A small outrunner motor that runs at up to 60,000 rpm needs a shaft that guides its bell and centres the propeller. Take z = 0 at the outer end of the first bearing, with z towards the propeller: two bearings with 2 mm bores and 3 mm inner rings reach back to z = -10.4, where a 0.1 to 0.3 mm shim and a DIN 6799 1.5 clip, 0.4 mm thick, follow with 0.05 mm of end play; room ends at z = -12.5. The bell's cap, with a 2 mm bore, sits from z = 0.5 to 3 and has to turn with the shaft, while the propeller's 1.5 mm bore runs from z = 3 to 7 and is driven by the cap. Thrust is 2 N towards the bearings, outdoors, on 6,000 motors a year.

Thrust has to reach the bearing's inner ring without rubbing the outer one. A collar 3 mm across and 0.5 mm thick does that: it matches the inner ring, and the cap is pressed home against its other face.

I use 420 stainless, which hardens and resists damp. Both ends are turned, then the shaft is hardened and ground, with the collar's faces.

The diameters follow their jobs. It is 1.994 mm in the bearings, so that it slides through them; 2.012 mm in the cap, for a press fit; and 1.5 mm at the tip, for the propeller. The tip ends at z = 6, 1 mm inside the hub.

The clip's groove is 1.5 mm across and 0.5 mm wide, placed for a 0.2 mm shim; the graded shims take up the tolerances. The tail ends at z = -11.7, which leaves 0.65 mm of steel behind the clip. Thrust never loads the clip, which only keeps the bell from dropping out.

The part in build123d (millimetres):

```python
"""Motor shaft. Here z = 0 is the outer end of the second bearing; subtract 10.4 to get the brief's z."""

from functools import cache
from build123d import *

TUBE_H = 10.4
BEARING_RACE_D = 3
SHIM_T = 0.2
END_PLAY = 0.05
SHAFT_COLLAR_T = 0.5  # the cap is pressed home on this collar, which passes the thrust to the bearing's inner ring
CAP_Z = TUBE_H + SHAFT_COLLAR_T
CAP_TOP = 13.4
SHAFT_D, SHAFT_TIP_D, SHAFT_TAIL, SHAFT_TIP, SHAFT_FIT, SHAFT_PLAY = 2, 1.5, 1.3, 16.4, 0.012, 0.006  # pressed in the cap with retaining compound, sliding in the bearings
GROOVE_D = 1.5
GROOVE_W = 0.5
CLIP_T = 0.4
CLIP_Z = -SHIM_T - END_PLAY - CLIP_T


def turned(points):
    """The half section (radius, z) of a round piece."""
    with BuildSketch(Plane.XZ, mode=Mode.PRIVATE) as sketch:
        Polygon(*points, align=None)
    return sketch.sketch


@cache
def make_motor_shaft():
    r, seat, tip, collar = (SHAFT_D - SHAFT_PLAY) / 2, (SHAFT_D + SHAFT_FIT) / 2, SHAFT_TIP_D / 2, BEARING_RACE_D / 2
    with BuildPart() as shaft:
        revolve(turned([(0, -SHAFT_TAIL), (r - 0.2, -SHAFT_TAIL), (r, 0.2 - SHAFT_TAIL), (r, CLIP_Z), (GROOVE_D / 2, CLIP_Z), (GROOVE_D / 2, CLIP_Z + GROOVE_W), (r, CLIP_Z + GROOVE_W),
                        (r, TUBE_H), (collar, TUBE_H), (collar, CAP_Z), (seat, CAP_Z), (seat, CAP_TOP - 0.25), (tip, CAP_TOP), (tip, SHAFT_TIP - 0.2), (tip - 0.2, SHAFT_TIP), (0, SHAFT_TIP)]), Axis.Z)
    return shaft.part


result = make_motor_shaft()
```
